This part joins everything that rides up a spraying robot's column. Positions are x / z in mm from the column's axis and the arm's centre line.

Column side:
- Two guide wedges: M6 at ±114 / 0 and ±22; 6 x 24 dowels at ±119 / ±52.
- Belt clamp: M5 at ±20 / ±35.5; dowels at ±45 / 0.
- Reach gearmotor at -190 / -22: 62 pilot, M5 on an 80 square, shaft passing through.
- Cable saddle: M5 at -144.5 and -99.5 / -112.

Arm side:
- Four roller blocks: M6 at ±107 and ±137 / ±50.
- Shelf: M5 at -67, -45, -23 / 51.
- Switch bracket: M4 at 66 and 86 / 55.
- Pinion guard: M4 at -215 and -165 / -62.

Through it: a switch, M8 x 1, at 45 / 85.

Load: 80 N m of arm overhang and 450 N along x. Glaze mist. 30 a year.

One flat plate holds rollers, pinion and guides in a fixed relation, so I mill it from 12 mm 6061 tooling plate, which is flat as bought. Holes come first, then the outline while the plate is screwed down by them.

The thickness suits the 24 mm dowels: half in the plate, half in the wedges. The overhang gives each wedge 40 N m, or about 385 N on dowels 104 mm apart. With the drive's share a dowel sees some 0.5 kN, only 7 MPa in the hole.

Screws enter from both sides. Heads for the roller blocks are sunk 6.5 mm into the column side, those for wedges and clamp into the arm side, so nothing stands in a neighbour's way. At least 5.5 mm stays under each head.

The body is 294 x 124 mm. Only a tail for the gearmotor, a tab for the saddle and an ear for the switch reach beyond it. Corners of 6.5 mm let one cutter go round.

CAD program (CadQuery, mm):

```python
"""Carriage plate."""

import cadquery as cq

CLEAR = {3: 3.4, 4: 4.5, 5: 5.5, 6: 6.6, 8: 9, 10: 11}
COUNTERBORE = {3: 6.5, 4: 8, 5: 9.5, 6: 11}
DOWEL_D = 6


def corners_of(half_x, half_y):
    return [(sx * half_x, sy * half_y) for sx in (1, -1) for sy in (1, -1)]


COLUMN = 135
SLOT_PITCH = 45
FACE = COLUMN / 2
FLANGE_PILOT = 62
FLANGE_HOLES = corners_of(40, 40)
BLOCK_H = 30
CARRIAGE_T = 12
CARRIAGE_H = 124
BLOCK_SHIM_T = 1  # chosen from 0.5 to 1.5 to suit the column's width
WEDGE_X = FACE + BLOCK_H + BLOCK_SHIM_T
WEDGE_ROOT = 31
WEDGE_BOLTS = (-22, 0, 22)
WEDGE_DOWEL_X = 119
WEDGE_DOWEL_Z = 52
CLAMP_BOLTS = corners_of(20, 35.5)
CLAMP_DOWELS = [(s * 45, 0) for s in (1, -1)]
GUIDE_X = 122
GUIDE_L = 50
GUIDE_BOLTS = (-15, 15)
GUIDE_BOLT_Z = 50
REACH_X = -190
MODULE = 2
PINION_TEETH = 28
GUARD_HOLES = [(s * 25, -40) for s in (1, -1)]
LIFT_SWITCH, REACH_SWITCH_X = (SLOT_PITCH, 85), 76  # the lift's switch sees the upper stop block over the last 15
SADDLE_X = -122
SADDLE_Z = -112
BOX_X = -45
BOX_Z = 73
BOX_SCREWS = [(x, -22) for x in (-22, 0, 22)]
RACK_PITCH_Z = 6
REACH_Z = RACK_PITCH_Z - MODULE * PINION_TEETH / 2

WEDGE_BOLT_X = WEDGE_X + WEDGE_ROOT / 2
GUIDE_SCREWS = [(sx * GUIDE_X + x, sz * GUIDE_BOLT_Z) for sx in (1, -1) for sz in (1, -1) for x in GUIDE_BOLTS]
WEDGE_SCREWS = [(s * WEDGE_BOLT_X, z) for s in (1, -1) for z in WEDGE_BOLTS]
CARRIAGE_DOWELS = corners_of(WEDGE_DOWEL_X, WEDGE_DOWEL_Z) + CLAMP_DOWELS
REACH_SCREWS = [(REACH_X + x, REACH_Z + z) for x, z in FLANGE_HOLES]
GUARD_SCREWS = [(REACH_X + x, REACH_Z + z) for x, z in GUARD_HOLES]
SADDLE_SCREWS = [(SADDLE_X + s * SLOT_PITCH / 2, SADDLE_Z) for s in (1, -1)]
SHELF_SCREWS = [(BOX_X + x, BOX_Z + z) for x, z in BOX_SCREWS]
TAB_SCREWS = [(REACH_SWITCH_X + s * 10, 55) for s in (1, -1)]

half, nose = CARRIAGE_H / 2, GUIDE_X + GUIDE_L / 2
tail, low, high = REACH_X - 50, REACH_Z - 50, REACH_Z + 50
ear = [(LIFT_SWITCH[0] + x, z) for x, z in ((12, half), (12, LIFT_SWITCH[1] + 12), (-12, LIFT_SWITCH[1] + 12), (-12, half))]
outline = [
    (nose, -half), (nose, half), *ear, (-nose, half), (-nose, high), (tail, high), (tail, low), (SADDLE_X - 30, low),
    (SADDLE_X - 30, SADDLE_Z - 9), (SADDLE_X + 30, SADDLE_Z - 9), (SADDLE_X + 30, -half),
]

# the near face, y = 0
plate = (
    cq.Workplane("XZ")
    .polyline(outline).close()
    .extrude(-CARRIAGE_T)
    .edges("|Y").fillet(6.5)
    .pushPoints([(REACH_X, REACH_Z)]).hole(FLANGE_PILOT)
    .pushPoints(REACH_SCREWS + SADDLE_SCREWS + SHELF_SCREWS).hole(5)
    .pushPoints(TAB_SCREWS + GUARD_SCREWS).hole(4)
    .pushPoints([LIFT_SWITCH]).hole(8)
    .pushPoints(CARRIAGE_DOWELS).hole(DOWEL_D)
    .pushPoints(GUIDE_SCREWS).cboreHole(CLEAR[6], COUNTERBORE[6], 6.5)
)

# the far face, whose local axes are z, x
result = (
    plate.copyWorkplane(cq.Workplane("ZX", origin=(0, CARRIAGE_T, 0)))
    .pushPoints([(z, x) for x, z in WEDGE_SCREWS]).cboreHole(CLEAR[6], COUNTERBORE[6], 6.5)
    .pushPoints([(z, x) for x, z in CLAMP_BOLTS]).cboreHole(CLEAR[5], COUNTERBORE[5], 5.5)
)
```
